A dispensing robot's vertical axis runs in a channel-shaped housing, open at both ends. One cap design should close top and bottom: two per machine, 600 a year.

Datum: the housing's back face, on its centreline.
- Housing: 97 wide and 43 deep, with M4 threads in its ends, 24 either side and 5.5 ahead.
- Front cover: 77 wide, 2 thick, its face flush with the housing's front at 43. It reaches over both caps and is held only by them, with two M3 screws each, 15 either side.
- The slide's lugs pass 45 ahead, so nothing may stand out there.
- At the bottom, a bumper with an M4 stud sits 28 left and 31.5 ahead.

If the slide overruns at 300 mm/s with 7.4 kg and the motor still driving, the bumper passes on up to 600 N, pushing the cap off the housing.

The overrun sets the thickness. The bumper pushes 26 mm ahead of the screws: 600 x 26 = 15,600 N mm. Even if only half the cap's width carries that, 6 mm plate sees about 54 MPa, well within 6061-T6. The cap pries on its back edge, and the bumper stands nearly in line with the left screw, which therefore holds about 600 x 31.5 / 5.5 = 3,400 N. One M4 can take that.

Six millimetres also gives the M3 threads for the cover room in the cap's front edge, with 1.5 of metal on each side.

I cut the outline by laser, 97 x 43, then drill and tap in a jig. The front is stepped back by 2 over a width of 78, so that the cover lies flush with 0.5 to spare at each side and the lugs pass freely.

Both caps get the bumper's thread, though only the lower one uses it. That keeps them one part.

The part in FreeCAD (millimetres):

```python
"""Z end cap, drawn as both caps sit: x to the right seen from the front, y ahead from the housing's back face, z down.

BACK therefore looks toward the housing's front here, and the bumper stands on the upper face, z = 0.
"""

import FreeCAD as App
import Part
from FreeCAD import Vector

UP = Vector(0, 0, 1)
DOWN = Vector(0, 0, -1)
LEFT = Vector(-1, 0, 0)
BACK = Vector(0, 1, 0)


def pair(half, middle=0):
    return middle - half, middle + half


def seats(way, xs, ys, zs):
    """Places on a face that looks toward `way`, at every combination of the coordinates."""
    xs, ys, zs = (v if isinstance(v, (list, tuple)) else [v] for v in (xs, ys, zs))
    return [(Vector(x, y, z), way) for x in xs for y in ys for z in zs]


G18 = 9.73  # G1/8, ISO 228
PITCH = {3: 0.5, 4: 0.7, 5: 0.8, 6: 1, 8: 1.25, G18: 0.907, 10: 1, 15: 1.5}
TAP_DRILL = {3: 2.5, 4: 3.3, 5: 4.2, 6: 5, 8: 6.8, G18: 8.8, 10: 9, 15: 13.5}
CLEARANCE = {3: 3.4, 4: 4.5, 5: 5.5, 6: 6.6, 8: 9}
SEAT = 15
RAIL_V = 28
BLOCK_H = 13
CARRIAGE_Z = SEAT + BLOCK_H
CARRIAGE_TOP = 35
POST_BUFFER = seats(LEFT, 0, 0, (CARRIAGE_Z + CARRIAGE_TOP) / 2 - SEAT)
HOUSING_W = 97
HOUSING_D = 43
HOUSING_CAP_T = 6
HOUSING_CAP_SCREWS = (pair(24), 5.5)
Z_COVER_W = 77
Z_COVER_T = 2
Z_COVER_SCREWS = pair(15)


def drilled(shape, places, d, depth):
    for point, way in places:
        shape = shape.cut(Part.makeCylinder(d / 2, depth, point, way * -1))
    return shape


def tapped(shape, places, size, depth, run_out=3):
    """Blind threads; the tap drill goes run_out pitches deeper."""
    shape = drilled(shape, places, size, depth)
    return drilled(shape, places, TAP_DRILL[size], depth + run_out * PITCH[size])


CAP_BUFFER = seats(DOWN, -RAIL_V, SEAT + POST_BUFFER[0][0].z, 0)  # used in the lower cap

t, ledge = HOUSING_CAP_T, HOUSING_D - Z_COVER_T
cap = Part.makeBox(HOUSING_W, HOUSING_D, t, Vector(-HOUSING_W / 2, 0, 0))
cap = cap.makeFillet(1, [e for e in cap.Edges if e.BoundBox.ZLength > t / 2])
cap = cap.cut(Part.makeBox(Z_COVER_W + 1, Z_COVER_T, t, Vector(-(Z_COVER_W / 2 + 0.5), ledge, 0)))
cap = drilled(cap, seats(UP, *HOUSING_CAP_SCREWS, t), CLEARANCE[4], t)
cap = tapped(cap, seats(BACK, Z_COVER_SCREWS, ledge, t / 2), 3, 7)
cap = drilled(cap, CAP_BUFFER, 4, t)

result = cap
Part.show(result)
```
